We need a holder for the pilot's camera at the nose of a racing quadcopter. Take z = 0 on the deck it stands on, x forward, y left, in mm.

The camera board is 28 square and 1 thick, and looks 12° up. The centre of its back is at x = 61.7, z = 15.1. It has two M2 holes in its top corners, 11.5 above centre and 11.5 to each side, for 5 mm screws. An 11 x 11 chip stands 1.3 out of the back at the centre. A 4.8 x 3.2 plug runs 6.6 back from the board, 9.9 to the right of centre and 11.2 below it.

Two M3 screws come up through the deck on the centre line: at x = 50.5, reaching z = 5.1, and at x = 58.5, reaching z = 6.1. A flat plate lies across at z = 30 and mustn't be touched. The camera weighs 8.5 g and sees 20 g landings. Quantity: ten a year.

The load is small, 0.0085 x 20 x 9.81 = 1.7 N, so the shape follows from holding the angle and clearing the camera's back. At ten a year it is printed in PETG, standing on its foot, in 0.1 mm layers that keep the curved rib smooth.

A 2 mm plate leans back 12°. Four corner bosses, 2 high, hold the board off it and leave 0.7 mm behind the chip. The M2 screws form their threads in 1.6 mm holes with 4 mm of engagement, two diameters. A 5.4 x 3.8 window passes the plug.

Behind the plate a hollow-curved rib climbs to 27.5 mm and braces it against nodding. It runs out into a flat lug 4.6 high round the rear screw, whose tip stands 0.5 out on top. The front screw's pilot is 7.5 deep, 1.4 more than the screw needs. The top ends at z = 29.3, clear of the plate above.

CAD program (CadQuery, mm):

```python
"""Camera mount. Built where it stands on the deck, whose top is at z = 8 here and z = 0 in the brief."""

import math
import cadquery as cq

M3_CORE = 2.5
M3_HEAD_H = 3
M2_CORE = 1.6
FRAME_T = 5
FRAME_Z = M3_HEAD_H  # the deck's underside; z = 0 is the ground
DECK = FRAME_Z + FRAME_T
CAM_X, CAM_TILT = 60.8, 12
CAM_W = 28
CAM_PITCH = 23
CAM_V = 14.6
PLATE_T, PLATE_H, BOSS_H, BOSS_W = 2, CAM_V + CAM_W / 2 + 0.5, 2, 5.5  # its top stays 0.7 under the flat plate that lies across above
PLATE_CORNER, PLATE_EDGE = 2.5, 0.6
LUG_X, LUG_R, LUG_EDGE = 50.5, 4, 1  # the foot runs out into a flat lug, round its screw, whose tip stands out on top
FLANK_ANGLE, FLANK_ENDS, FLANK_SINK = 20, (8, 13), 1.8  # the foot's flanks leave the lug at this angle, and end at these half widths below and above, so deep in the plate
RIB = (  # lengthwise sections: y, height of the lug, where it starts to rise and the rib's fullness (both behind the plate), height of the rib
    (0, 4.6, 10, 6, 27.5),
    (4.5, 4.5, 10, 5.4, 26),
    (9, 3.8, 6, 1.2, 18),
    (13.5, 3, 3, 0.2, 8),
)
FOOT_X, FOOT_PILOT = 58.5, 7.5  # a second screw, under the rib
CAM_PLUG, CAM_PLUG_SIZE = (-9.9, 3.4), (4.8, 3.2, 6.6)


def polar(r, angle):
    return r * math.cos(math.radians(angle)), r * math.sin(math.radians(angle))


CAM_PLANE = cq.Plane(
    origin=(CAM_X, 0, DECK),
    xDir=(0, 1, 0),
    normal=(polar(1, CAM_TILT)[0], 0, polar(1, CAM_TILT)[1]),
)
CAM_HOLES = tuple((side * CAM_PITCH / 2, CAM_V + CAM_PITCH / 2) for side in (-1, 1))


def behind_plate(reach, y, height):
    """The point that lies reach behind the back of the camera mount's plate, at a height above the deck."""
    return cq.Vector(CAM_X - height * math.tan(math.radians(CAM_TILT)) - reach, y, DECK + height)


def rib_section(y, lug, run, full, top):
    """A lengthwise section of the foot: flat on the lug, then a hollow sweep up the plate, in which it ends."""
    tail, rise, end = cq.Vector(LUG_X - LUG_R - 1, y, DECK), behind_plate(run, y, lug), behind_plate(-0.1, y, top)
    sweep_up = cq.Edge.makeBezier([rise, behind_plate(full, y, lug), behind_plate(0.6 * full, y, lug + 2.5), end])
    corners = [end, behind_plate(-PLATE_T, y, top), behind_plate(-PLATE_T, y, 0), tail, tail + cq.Vector(0, 0, lug), rise]
    return cq.Wire.assembleEdges([sweep_up, *(cq.Edge.makeLine(a, b) for a, b in zip(corners, corners[1:]))])


def foot_plan(height, half):
    """The foot from above: round about the lug's screw, with flanks that flare into the plate."""
    start = cq.Vector(LUG_X, 0, DECK + height) + cq.Vector(*polar(LUG_R, 90 + FLANK_ANGLE), 0)
    end = behind_plate(-FLANK_SINK, half, height)
    left = [start, start + cq.Vector(*polar((end.x - start.x) / 2, FLANK_ANGLE), 0), end]
    right = [cq.Vector(p.x, -p.y, p.z) for p in left]
    nose = cq.Edge.makeThreePointArc(start, cq.Vector(LUG_X - LUG_R, 0, start.z), right[0])
    return cq.Wire.assembleEdges(
        [nose, cq.Edge.makeBezier(left), cq.Edge.makeBezier(right), cq.Edge.makeLine(end, right[-1])]
    )


ribs = cq.Solid.makeLoft([*(rib_section(-y, *row) for y, *row in RIB[:0:-1]), *(rib_section(*row) for row in RIB)])
plan = cq.Solid.makeLoft([foot_plan(*level) for level in zip((-1, PLATE_H + 1), FLANK_ENDS)], True)
foot = (
    cq.Workplane(obj=ribs)
    .intersect(cq.Workplane(obj=plan))
    .edges(cq.selectors.NearestToPointSelector((LUG_X - LUG_R, 0, DECK + RIB[0][1])))
    .fillet(LUG_EDGE)  # runs on along both flanks
)

plate = (
    cq.Sketch()
    .push([(0, PLATE_H / 2 - 1)])
    .rect(CAM_W, PLATE_H + 2)
    .reset()
    .vertices(">Y")
    .fillet(PLATE_CORNER)
)
mount = (
    cq.Workplane(CAM_PLANE)
    .placeSketch(plate)
    .extrude(PLATE_T + BOSS_H)
    .faces(cq.selectors.DirectionMinMaxSelector(CAM_PLANE.zDir, False))
    .edges("not <Z")
    .fillet(PLATE_EDGE)
    .union(foot)
)

relief = (  # leaves four corner bosses
    cq.Sketch()
    .rect(CAM_W - 2 * BOSS_W, 2 * CAM_W)
    .rect(2 * CAM_W, CAM_W - 2 * BOSS_W)
    .clean()
    .reset()
    .vertices(cq.selectors.BoxSelector((-CAM_W / 2, -CAM_W / 2, -1), (CAM_W / 2, CAM_W / 2, 1)))
    .fillet(2)
)
mount = mount.cut(
    cq.Workplane(CAM_PLANE).workplane(offset=PLATE_T).center(0, CAM_V).placeSketch(relief).extrude(BOSS_H)
)

# window for the camera's plug and wires
mount = mount.cut(
    cq.Workplane(CAM_PLANE)
    .workplane(offset=PLATE_T + BOSS_H)
    .center(*CAM_PLUG)
    .rect(CAM_PLUG_SIZE[0] + 0.6, CAM_PLUG_SIZE[1] + 0.6)
    .extrude(-9)
)

# nothing reaches below the deck's top
mount = mount.cut(cq.Workplane("XY", origin=(CAM_X, 0, DECK)).rect(2 * CAM_W, 2 * CAM_W).extrude(-10))

mount = mount.cut(cq.Workplane(CAM_PLANE).pushPoints(CAM_HOLES).circle(M2_CORE / 2).extrude(PLATE_T + BOSS_H))
mount = mount.cut(
    cq.Workplane("XY", origin=(0, 0, DECK))
    .pushPoints([(LUG_X, 0), (FOOT_X, 0)])
    .circle(M3_CORE / 2)
    .extrude(FOOT_PILOT)
)

result = mount
```
